On an indoor walking robot, each right leg hangs on a bracket that swings ±25° about an upright axis (the datum, with heights above the base plate) and holds the 23 x 12 mm servo that lifts the leg, by a rod from its crank to the link's lever. It turns on a 3 x 7 x 3 ball bearing whose underside is at 0.6 mm and on a 3 mm steel pin, reaching up to 31.5 mm, in a deck bush whose flange is at 28.5; the leg's link pivots 10 mm outward at height 6.5 in a 4.5 mm flanged bush seated 2.55 mm behind the leg's mid-plane, the servo's shaft lies 25 mm inward at height 7, and a cover carries the front half. A 7 mm block, 16 to 20.4 mm inward, pushes it sideways with up to 53 N, a blocked leg loads the servo with 105 N and 0.7 N m, and the link's lever must stop 7.2 mm inward of its pivot. Round the hip joint, which dips 2.7 mm below the base plate's top, the plate is cut away but for a lobe that reaches 4.5 mm from the axis; 180 a year.

Bearing, column, servo wall and half a hip joint in one piece is a shape for printing, and 180 a year pays for no mould. I use PETG, printed nearly solid.

The servo's 105 N and 0.7 N m go through two screws 27.8 mm apart, which puts 52 N along the rod and 25 N across it on each: 58 / (2.2 x 7) = 3.8 MPa on each hole, which PETG bears. Printed holes are not true enough for bearings, so those seats are reamed 0.03 mm under size for a press fit.

An 8 mm column with a gusset carries the upper pin, pressed 10.8 mm deep. The block's slot is milled 7.04 mm wide and 12.7 mm long, so it covers the block's whole path with 0.6 mm to spare at each end. The lever's stop is milled too, since its place sets the end of travel.

The servo's ears screw to a wall with holes 7.6 mm deep. Two 2 mm dowels locate the cover, so that its bushes line up.

The model, in CadQuery:

```python
"""Right carrier, built as the left one and mirrored.

x points outward from the swing axis, and y forward (rearward until it is mirrored);
z is the height above the floor, with the base plate's top at 44.5.
"""

import math
import cadquery as cq

BASE_TOP = 44.5
POST_L = 29.3
DECK_Z = BASE_TOP + POST_L
LINK_T = 3.42
PRESS = 0.03
HIP_Z, HIP_OFFSET, HIP_R = 51, 10, 9.5
SWING = 25
BEARING_683, BUSH = (3, 7, 3), (3, 4.5, 3, 7.5, 0.75)  # bush: bore, outside, length, flange, its thickness
BUSH_SEAT = 3.5
HIP_GAP = LINK_T / 2 + BUSH[4] + 0.09  # from the inner link's middle to either cheek
LEVER = 8
LEVER_R = 2.3
LEVER_STOP = 128
LIFT_SERVO = (-25, 51.5)
HORN_Y = -LINK_T / 2  # the lift horn's face
CARRIER_BOTTOM, CARRIER_ROOF, CARRIER_TOP, COLUMN_R, LOBE_R = BASE_TOP + 0.6, 59.8, 62.1, 4, 4.2
COLUMN_TOP = DECK_Z - BUSH[4] - 0.25
CARRIER_PIN_Z = 62
COVER_SCREWS = (-7, -14)
COVER_SCREW_Z = 48.6
COVER_DOWELS, COVER_DOWEL_D, COVER_DOWEL_L, COVER_DOWEL_OUT = [(1.5, 51.3), (-10.5, COVER_SCREW_Z)], 2, 6, 2.5  # x, z
DOWEL_SEAT_D, DOWEL_PAD_X, DOWEL_PAD_TOP = COVER_DOWEL_D - 0.01, -5, 53.6
ROD_WAY_X, ROD_WAY_Y, ROD_WAY_Z = -9, -1.2, 60.6
SWING_ARM = 16
SLIDE_W = 7
SLIDE_R = 1.5
SLIDE_PLAY = 0.04
SLIDE_FLANK, SLIDE_SLOT_Z = 3.4, CARRIER_ROOF - 0.7
SERVO_L = 22.8
SERVO_W = 12.2
SERVO_AX = 6.1
EAR_T = 2.5
EAR_HOLES = (8.6, -19.2)
EAR_BOSS_D = 5.6
EAR_PILOT = 7.6
SERVO_ROOM = 0.5
HORN_TOP = 15
EAR_TO_HORN = HORN_TOP - EAR_T
LEAD_IN = 0.3  # chamfer at the mouth of a seat
PILOT_22 = 1.9


def block(x0, x1, y0, y1, z0, z1):
    return (
        cq.Workplane("XY")
        .box(abs(x1 - x0), abs(y1 - y0), abs(z1 - z0), centered=False)
        .translate((min(x0, x1), min(y0, y1), min(z0, z1)))
    )


def rod(d, start, end):
    way = cq.Vector(*end) - cq.Vector(*start)
    return cq.Workplane(cq.Plane(origin=start, normal=way)).circle(d / 2).extrude(way.Length)


def seat(d, mouth, floor):
    """A bore with a lead-in at its mouth."""
    deep, r = math.dist(mouth, floor), d / 2
    bore = (
        cq.Workplane("XZ")
        .polyline([(0, 0), (r + LEAD_IN, 0), (r, LEAD_IN), (r, deep), (0, deep)])
        .close()
        .revolve(360, (0, 0, 0), (0, 1, 0))
    )
    way = cq.Vector(*floor) - cq.Vector(*mouth)
    return cq.Workplane(obj=bore.val().moved(cq.Location(cq.Plane(origin=mouth, normal=way))))


def hip_cheek():
    """Half of the hip ball, relieved over the base's lobe."""
    return (
        cq.Workplane("XY")
        .sphere(HIP_R)
        .translate((HIP_OFFSET, 0, HIP_Z))
        .intersect(block(0, 20, HIP_GAP, 10, 40, 62))
        .cut(rod(2 * LOBE_R + 2, (0, 0, 40), (0, 0, CARRIER_BOTTOM)))
    )


def bush_seat():
    return seat(BUSH[1] - PRESS, (HIP_OFFSET, HIP_GAP, HIP_Z), (HIP_OFFSET, HIP_GAP + BUSH_SEAT, HIP_Z))


def dowel_seats(d, deep):
    """The holes for the cover's dowels, from the joint face into the carrier."""
    return [seat(d, (x, -HIP_GAP, z), (x, deep - HIP_GAP, z)) for x, z in COVER_DOWELS]


def swing_pin_x(turn):
    """How far in from the swing axis the sliding block's middle lies when the hip is turned so far from mid travel."""
    return SWING_ARM * (2 * math.cos(math.radians(turn)) - math.sqrt(1 - (2 * math.sin(math.radians(turn))) ** 2))


def slide_slot():
    """The slot in the carrier's roof, and the lead-in at its top."""
    end, half = SLIDE_W / 2 + 0.6, (SLIDE_W + SLIDE_PLAY) / 2
    x0, x1, r = -swing_pin_x(SWING) - end, end - SWING_ARM, SLIDE_R + 0.2
    slot = block(x0, x1, -half, half, SLIDE_SLOT_Z, CARRIER_TOP + 1).edges("|Z").fillet(r)
    mouth = (
        block(x0 - LEAD_IN, x1 + LEAD_IN, -half - LEAD_IN, half + LEAD_IN, CARRIER_TOP - LEAD_IN, CARRIER_TOP + 1)
        .edges("|Z")
        .fillet(r + LEAD_IN)
        .faces("<Z")
        .edges()
        .chamfer(LEAD_IN)
    )
    return [slot, mouth]


def lever_stop_x():
    return LEVER * math.cos(math.radians(LEVER_STOP)) + HIP_OFFSET - LEVER_R


def ear_pilots():
    """Mouths of the holes for the lift servo's screws, in the left carrier."""
    return [(LIFT_SERVO[0] + x, HORN_Y + EAR_TO_HORN, LIFT_SERVO[1]) for x in EAR_HOLES]


def roof_plate():
    far_x, flank_y = -swing_pin_x(SWING) - SLIDE_W / 2 - SLIDE_FLANK, -SLIDE_W / 2 - SLIDE_FLANK
    roof = [(far_x - 6, 4, 0.5), (far_x, flank_y, 3), (ROD_WAY_X, flank_y, 3), (1, -2, 1), (1, 7, 0.5), (far_x - 6, 7, 0.5)]
    plate = (
        cq.Workplane("XY", origin=(0, 0, CARRIER_ROOF))
        .polyline([(x, y) for x, y, r in roof])
        .close()
        .extrude(CARRIER_TOP - CARRIER_ROOF)
    )
    for x, y, r in roof:
        corner = cq.selectors.NearestToPointSelector((x, y, (CARRIER_ROOF + CARRIER_TOP) / 2))
        plate = plate.edges(corner).fillet(r)
    return plate


def make_left_carrier():
    servo_x, servo_z = LIFT_SERVO
    ear_y, end_x = HORN_Y + EAR_TO_HORN, servo_x + EAR_HOLES[1] - 3
    gusset = (  # the column's gusset
        cq.Workplane("YZ", origin=(-COLUMN_R + 1, 0, 0))
        .polyline([(0, CARRIER_TOP), (7, CARRIER_TOP), (2, COLUMN_TOP - 2)])
        .close()
        .extrude(COLUMN_R)
    )
    carrier = (
        hip_cheek()
        .union(block(end_x, COVER_SCREWS[1] + 1, ear_y - 4.5, ear_y, CARRIER_BOTTOM, CARRIER_TOP))  # servo wall
        .union(block(end_x, servo_x, ear_y - EAR_PILOT, ear_y, servo_z - EAR_BOSS_D / 2, CARRIER_TOP))
        .union(gusset)
        .union(block(servo_x + SERVO_AX + 1, 7, HIP_GAP, 7, CARRIER_BOTTOM + 0.5, CARRIER_ROOF - 3))
        .union(block(servo_x + SERVO_AX + 1, 1, HIP_GAP, 7, CARRIER_BOTTOM, CARRIER_TOP))
        .union(block(servo_x, COVER_SCREWS[1], ear_y - EAR_PILOT, ear_y, servo_z, CARRIER_TOP))  # the beam over the servo
        .union(block(COVER_SCREWS[1] - 3, 4, -HIP_GAP, HIP_GAP + 1, CARRIER_BOTTOM, HIP_Z + 1))  # takes the cover's screws
        .union(block(DOWEL_PAD_X, 4, -HIP_GAP, HIP_GAP + 1, HIP_Z, DOWEL_PAD_TOP))
        .union(block(1 - COLUMN_R, lever_stop_x(), ROD_WAY_Y, HIP_GAP + 1, HIP_Z, CARRIER_TOP))  # the lever's stop
        .union(rod(BEARING_683[1] + 3.2, (0, 0, CARRIER_BOTTOM), (0, 0, CARRIER_BOTTOM + BEARING_683[2] + 1)))
        .union(roof_plate())
        .union(rod(2 * COLUMN_R, (0, 0, CARRIER_ROOF), (0, 0, COLUMN_TOP)))
    )
    cuts = [
        # the rod's way
        block(ROD_WAY_X, 5, -10, ROD_WAY_Y, DOWEL_PAD_TOP, ROD_WAY_Z),
        block(lever_stop_x(), 5, -10, HIP_GAP, DOWEL_PAD_TOP, ROD_WAY_Z),
        block(
            servo_x + SERVO_AX - SERVO_L - SERVO_ROOM / 2, servo_x + SERVO_AX + SERVO_ROOM / 2,
            0, 15, 40, servo_z + (SERVO_W + SERVO_ROOM) / 2,
        ),
        *slide_slot(),
        seat(BEARING_683[1] - PRESS, (0, 0, CARRIER_BOTTOM), (0, 0, CARRIER_BOTTOM + BEARING_683[2])),
        rod(BEARING_683[1] - 1.2, (0, 0, 40), (0, 0, CARRIER_BOTTOM + BEARING_683[2] + 0.4)),
        seat(BUSH[0] - PRESS, (0, 0, COLUMN_TOP), (0, 0, CARRIER_PIN_Z)),
        bush_seat(),
        *dowel_seats(DOWEL_SEAT_D, COVER_DOWEL_L - COVER_DOWEL_OUT),
        *[rod(PILOT_22, (x, y, z), (x, y - EAR_PILOT - 0.1, z)) for x, y, z in ear_pilots()],
        *[rod(PILOT_22, (x, -5, COVER_SCREW_Z), (x, 4.5, COVER_SCREW_Z)) for x in COVER_SCREWS],
    ]
    for tool in cuts:
        carrier = carrier.cut(tool)
    return carrier


result = make_left_carrier().mirror("XZ")
```
